This cover closes the front of an outdoor robot, 50 a year. From the frame's front plate, its middle and the axles' height, the plate has M4 threads 168 mm to each side at 54 and 169 up, one more on the right at 30, and two in its right edge at -12 and 4; side panels end 23 behind and 177 out, and the lid's seal needs a level top at 180, where 8 mm pads press with 500 N each over the plate's corners. It must clear two hinge blocks, 32 wide and 15 deep, 115 to each side (each stands from 156 to 177 up and has two M3 threads in its front, 8 to each side of its middle at 171 up, a 44 wide leaf at its top, from 6 behind to 8 ahead, and a 32 wide knuckle over its top that reaches 25.5 ahead), a pivot from 100 outward on the left, 38 up and down, and a 350 x 50 mm tyre that steers about a line 206 ahead and 40 right and swings 25° up; it carries two 22 mm lamps 143 to each side and a 232 x 50 x 2 mm badge, within 50 mm of the plate.

Wells, hinge boxes and a slanting wheel arch point in different directions, so a mould would need several slides. For 50 a year that tool is not worth buying. I have the shell sintered in PA12, which needs no draft, and painted.

The outer wall is 3 mm thick. The front leans 8° and turns under in a chin at the bottom, reaching 38 mm from the plate. On the right a 250 mm radius arch, leaning 32°, makes room for the tyre; on the left a notch clears the pivot.

Five 10 mm wells lead the screws to 3 mm floors that lie on the plate. A skirt on the right takes two more. Boxes round the hinges keep water out of the shell. Without an outlet it would stand in them, and seep past their back edges, which only touch the plate. So each box has a 3 mm drain hole through the front, sunk half into the 3 mm floor and run on 10 mm under the hinge block, which stands against the front and 0.5 mm over the floor and would cover a higher hole. When the shell is fitted, the boxes' back edges get a bead of sealant, and so does the corner of roof and plate behind each leaf's slot, where the roof laps the plate by only 1.5 mm. What squeezes into a box is wiped off before the hinge block goes in.

The badge lies 2 mm deep, on a thickened rim with pilot holes for tapping screws. The pads' load goes straight down through the 3 mm roof into the plate. Their middles lie 6 mm behind the front of the 8 mm plate, so 40 of each pad's 50 mm² stand over it: 500 / 40 = 12.5 MPa, which PA12 bears.

The model, in build123d:

```python
"""Nose shell. x runs forward from the robot's middle, y to the left and z up from the ground; the plate's front is at x = 170 and the axles are at z = 175."""

import math
from build123d import *

X, Y, Z = Vector(1, 0, 0), Vector(0, 1, 0), Vector(0, 0, 1)
CUT = Mode.SUBTRACT
BOTH = (1, -1)
CLEAR = {3: 3.4, 4: 4.5, 5: 5.5, 6: 6.6, 8: 9}
TYRE_R = 175
AXLE_Z = TYRE_R
CLAMP_H = 76
CLAMP_Y = (100, 198)
BELLY_Z = 128
FRAME_TOP = 245
FRAME_X = 162
FRAME_Y = 174
END_T = 8
END_X = FRAME_X + END_T
SKIN_Y, SKIN_T, CORNER_R, JOINT_X = 177, 3, 18, 147
SHELL_TOP = 355
NOSE_TOP_X = 188
CHIN = (208, 215)
SHELL_LOW = 198
CHIN_FOOT = 182
NOSE_LEAN = math.atan2(CHIN[0] - NOSE_TOP_X, SHELL_TOP - CHIN[1])
ARCH_Y, ARCH_R, ARCH_LEAN = -72, 250, 32
BADGE_Z, BADGE, BADGE_T, LAMP_Y, PANEL_D = 294, (232, 38, 50), 2, 143, 22
BADGE_POCKET = (180, 36)
BADGE_BOLTS = [(x * 103, y * 13.5) for x in BOTH for y in BOTH]
SHELL_BOLT_Y = 168
SHELL_BOLTS = [(s * SHELL_BOLT_Y, z) for s in BOTH for z in (229, 344)] + [(-SHELL_BOLT_Y, 205)]
SKIRT_BOLT_Z = (163, 179)
LID_TOP = 462
HINGE_X = 192
HINGE_Y = 115
HINGE_W = 32
HINGE_BOLT_Y = 8
HINGE_BOLT_Z = 346
HINGE_FACE = 185
HINGE_BLOCK_Z = (331, 351.8)
LEAF_X = (164, 178)
LEAF_W = 44


def at(point, way=Z):
    """A place whose z points along way: out of the work, for a hole or a screw."""
    return Plane(origin=point, z_dir=way).location


def upright(point, way):
    """A place whose z points along way and whose y points upward."""
    return Plane(origin=point, x_dir=Z.cross(way), z_dir=way).location


def level(points, z, way=Z):
    return [at((x, y, z), way) for x, y in points]


def each(frames, places):
    return [frame * place for frame in frames for place in places]


def nose(z, end=1):
    """The shell's sloping face at height z."""
    return upright((end * (NOSE_TOP_X + (SHELL_TOP - z) * math.tan(NOSE_LEAN)), 0, z), Vector(end * math.cos(NOSE_LEAN), 0, math.sin(NOSE_LEAN)))


BADGES = [nose(BADGE_Z, end) for end in BOTH]
LAMPS = each(BADGES, [Pos(s * LAMP_Y, 0, 0) for s in BOTH])
HINGES = [Pos(0, s * HINGE_Y, 0) for s in BOTH]
HINGE_FRONT_BOLTS = [at((HINGE_FACE + 3.5, s * HINGE_BOLT_Y, HINGE_BOLT_Z), X) for s in BOTH]


def chamfered(points):
    """The corners of a closed outline, each chamfer as its two ends."""
    out = []
    for k, p in enumerate(points):
        if len(p) == 2:
            out.append(p)
            continue
        for q in (points[k - 1], points[(k + 1) % len(points)]):
            share = p[2] / math.dist(p[:2], q[:2])
            out.append((p[0] + (q[0] - p[0]) * share, p[1] + (q[1] - p[1]) * share))
    return out


def outline(points):
    """A face through (x, y) or (x, y, corner radius)."""
    clockwise = sum(a[0] * b[1] - b[0] * a[1] for a, b in zip(points, points[1:] + points[:1])) < 0
    with BuildSketch() as sketch:
        Polygon(*[p[:2] for p in points[::-1 if clockwise else 1]], align=None)
        for x, y, radius in (p for p in points if len(p) == 3):
            fillet(sketch.vertices().sort_by_distance((x, y, 0))[0], radius)
    return sketch.sketch


def oblong(length, width, radius=0):
    with BuildSketch() as sketch:
        if radius == width / 2:
            SlotOverall(length, width)
        elif radius:
            RectangleRounded(length, width, radius)
        else:
            Rectangle(length, width)
    return sketch.sketch


def prism(sketch, span, axis="z", mode=Mode.ADD):
    """Extrudes a sketch over a span of that axis; along x it is drawn in (y, z), along y in (x, z)."""
    plane, way = {"x": (Plane.YZ, X), "y": (Plane.XZ, Y), "z": (Plane.XY, Z)}[axis]
    extrude(Pos(way * min(span)) * (plane * sketch), amount=abs(span[1] - span[0]), dir=way, mode=mode)


def pad(sketch, places, height, mode=Mode.ADD):
    """Extrudes a sketch from each place, along its z."""
    extrude([face for place in places for face in (place * sketch).faces()], amount=height, mode=mode)


def pocket(sketch, places, depth):
    pad(sketch, places, -depth, CUT)


def block(xs, ys, zs, mode=Mode.ADD, radius=0):
    prism(Pos(sum(xs) / 2, sum(ys) / 2) * oblong(abs(xs[1] - xs[0]), abs(ys[1] - ys[0]), radius), zs, mode=mode)


def span(width, middle=0):
    return middle - width / 2, middle + width / 2


def turned(outside, inside=None, places=(Location(),), mode=Mode.ADD):
    inside = inside or [(0, outside[0][1]), (0, outside[-1][1])]
    solid = revolve(Plane.XZ * outline(chamfered(outside + inside[::-1])), Axis.Z, mode=Mode.PRIVATE)
    add([place * solid for place in places], mode=mode)


def tube(radii, zs, places=(Location(),), mode=Mode.ADD):
    turned([(radii[1], z) for z in zs], [(radii[0], z) for z in zs], places, mode)


def drill(d, places, depth, above=0):
    tube((0, d / 2), (-depth, above), places, CUT)


def badge(gap=0):
    long, end, middle = (size / 2 + gap for size in BADGE)
    with BuildSketch() as sketch:
        with BuildLine():
            for s in BOTH:
                ThreePointArc((s * long, s * end), (0, s * middle), (-s * long, s * end))
                Line((-s * long, s * end), (-s * long, -s * end))
        make_face()
        fillet(sketch.vertices(), 6 + gap)
    return sketch.sketch


def shell_body(wall):
    """The nose's outer body, or the room inside it."""
    top, low, slope = SHELL_TOP - wall, SHELL_LOW + wall, math.tan(NOSE_LEAN)
    front, side, back = NOSE_TOP_X + wall * slope - wall / math.cos(NOSE_LEAN), SKIN_Y - wall, JOINT_X - 40
    arch = Pos(END_X + SKIN_T + 1, ARCH_Y, SHELL_LOW) * Rot(0, ARCH_LEAN, 0) * Pos(ARCH_R, 0, 0)
    with BuildPart() as body:
        plan = outline([(back, -side), (front, -side, CORNER_R - wall), (front, side, CORNER_R - wall), (back, side)])
        extrude(Pos(0, 0, top) * plan, amount=(top - low) / math.cos(NOSE_LEAN), dir=Vector(slope, 0, -1).normalized())
        rise = Vector(CHIN[0] - CHIN_FOOT, CHIN[1] - SHELL_LOW).normalized()
        upper, lower = (Vector(*CHIN) + Z.cross(rise) * wall + rise * run for run in (30, -50))
        prism(outline([(upper.X, upper.Y), (lower.X, lower.Y), (upper.X, lower.Y)]), span(400), "y", CUT)  # chin
        block((0, JOINT_X - wall), span(400), (0, LID_TOP), CUT)
        drill(2 * (ARCH_R + wall), [arch], 60, 100)  # room for the tyre
    return body.part


outer, room, notch = shell_body(0), shell_body(SKIN_T), (CLAMP_Y[0] - 1, AXLE_Z + CLAMP_H / 2 + 1.5)
seats = [at((END_X + SKIN_T, y, z), X) for y, z in SHELL_BOLTS]
with BuildPart() as hollow:
    add(room)
    tube((0, 7.5), (-SKIN_T, 45), seats, CUT)  # screw wells
    for y, z in SHELL_BOLTS:
        block((END_X, 2 * END_X), (y, 2 * y), span(14, z), CUT)
    pocket(badge(4), BADGES[:1], 10)
    for s in BOTH:  # boxes for the hinges, closed by the end plate and a bead of sealant
        block((END_X, 2 * END_X), span(LEAF_W + 1 + 2 * SKIN_T, s * HINGE_Y), (HINGE_BLOCK_Z[0] - 0.5 - SKIN_T, SHELL_TOP), CUT)
    block((JOINT_X, 2 * END_X), (notch[0] - SKIN_T, SKIN_Y), (BELLY_Z, notch[1] + SKIN_T), CUT)
with BuildPart() as shell:
    add(outer)
    add(hollow.part, mode=CUT)
    block((JOINT_X, END_X), span(2 * FRAME_Y), (BELLY_Z, FRAME_TOP), CUT)
    block((JOINT_X, END_X), (-SKIN_Y, -FRAME_Y), (BELLY_Z, SHELL_LOW))  # skirt
    block((JOINT_X, 2 * END_X), (notch[0], SKIN_Y), (BELLY_Z, notch[1]), CUT)  # room for the pivot
    drill(CLEAR[4], seats, SKIN_T)
    drill(10, seats, 0, 45)
    drill(CLEAR[4], [at((END_X - END_T / 2, -SKIN_Y, z), -Y) for z in SKIRT_BOLT_Z], SKIN_T)
    pocket(badge(0.6), BADGES[:1], BADGE_T)
    pocket(oblong(*BADGE_POCKET, 6), [BADGES[0] * Pos(0, 0, -BADGE_T - SKIN_T)], 6)
    drill(2.3, each(BADGES[:1], level(BADGE_BOLTS, 0)), 10)
    drill(PANEL_D + 0.3, LAMPS[:2], SKIN_T + 1)
    drill(CLEAR[3], each(HINGES, HINGE_FRONT_BOLTS), SKIN_T + 1)
    drill(6.2, each(HINGES, HINGE_FRONT_BOLTS), 0, SKIN_T)
    drill(3, each(HINGES, [at((HINGE_FACE, 0, HINGE_BLOCK_Z[0] - 0.5), X)]), 10, 10)  # drains the hinge boxes, from under the blocks
    for s in BOTH:
        block((END_X, HINGE_FACE), span(HINGE_W + 1, s * HINGE_Y), (HINGE_BLOCK_Z[0] - 0.5, SHELL_TOP), CUT)
        block((HINGE_FACE, HINGE_X), span(HINGE_W + 1, s * HINGE_Y), (HINGE_BLOCK_Z[1] - 0.3, SHELL_TOP), CUT)
        block((LEAF_X[0] - 0.5, LEAF_X[1] + 0.5), span(LEAF_W + 1, s * HINGE_Y), (SHELL_TOP - SKIN_T, SHELL_TOP), CUT)

result = shell.part
```
